We need the shutter plate for an air slot in a stove's front, 2,000 a year. It sits inside the wall, hot and dry, and must open about 3 cm², shut fully, and stay where it is left.

Datum: slot centre on the seat, x to the right. The slot is 72 × 8 mm with round ends, widening to 72.6 × 8.6 at the seat. The seat is flat, 306 × 28 mm. Two fixed guide sleeves, 8 mm in diameter, stand at x ±95 on the slot's line; on each a spring presses the plate down with 10 N through a 16 mm washer. Screw bosses leave 157 mm of room each way.

The user's tab passes through the same slot. It is 3 mm steel with a neck 22 mm wide and an 18 mm tenon for welding, and it stands at x −19 when open. Moving it to the right shuts the air, with no more than 30 N.

Because the tab shares the slot, the plate cannot clear all of it. I let a window in the plate uncover the right-hand part, from x −4 to the slot's end: about 40 × 8 mm, or 3.1 cm².

A stroke of 42 mm carries the window past the slot, and solid plate then laps the slot's end by 1.7 mm. The tab's neck travels from −30 to +34 and never touches the slot's ends, because the two guide slots, 50 mm long on 8 mm sleeves, stop the plate first. They are 8.5 mm wide, which leaves the washers nearly 4 mm of plate on each side.

The plate is a flat strip of 3 mm DC01 steel, 256 × 32 mm, laser cut and painted after welding. It needs no bends, and flatness is what seals it. At friction 0.5 on two faces, two springs ask 2 × 2 × 10 × 0.5 = 20 N. Fully moved either way, the strip ends at 149 mm, inside the bosses.

The model, in OpenSCAD:

```openscad
// Airwash slide. A strip whose window leaves the slot of the front at the end of the stroke.
// Drawn open, where it stands in the stove: the slot's centre on the seat is at (0, -186, 634.5), z is up and y runs into the stove.

$fn = 96;

HALF_D = 200;
BUSH_D = 8;
THICK = 3.04;
WASH_Z = 634.5;
WASH_L = 72;
WASH_W = 8;
TAB_X = -19;
WASH_PAD = 14;
WASH_SCREW_X = 95;
WASH_STRIP_W = 32;
WASH_STROKE = 42;
WASH_LAP = 2;
TAB_TENON = 18;

end = WASH_L / 2 + WASH_LAP;

// A strip from x0 to x1 with rounded corners.
module panel(x0, x1, width, r) {
    translate([(x0 + x1) / 2, 0])
        offset(r = r)
            square([x1 - x0 - 2 * r, width - 2 * r], center = true);
}

// A slot with round ends, length over all.
module slot(length, d) {
    hull()
        for (s = [-1, 1])
            translate([s * (length - d) / 2, 0])
                circle(d = d);
}

module strip() {
    panel(-WASH_SCREW_X - WASH_STROKE - 12, WASH_SCREW_X + 12, WASH_STRIP_W, 3);
}

module window() {
    panel(end - WASH_STROKE, end, WASH_W + 2, 2);
}

module tab_slot() {
    translate([TAB_X, 0])
        square([TAB_TENON + 0.4, THICK + 0.4], center = true);
}

module screw_slots() {
    for (s = [-1, 1])
        translate([s * WASH_SCREW_X - WASH_STROKE / 2, 0])
            slot(WASH_STROKE + BUSH_D, BUSH_D + 0.5);
}

translate([0, WASH_PAD - HALF_D + THICK, WASH_Z])
    rotate([90, 0, 0])
        linear_extrude(height = THICK)
            difference() {
                strip();
                window();
                tab_slot();
                screw_slots();
            }
```
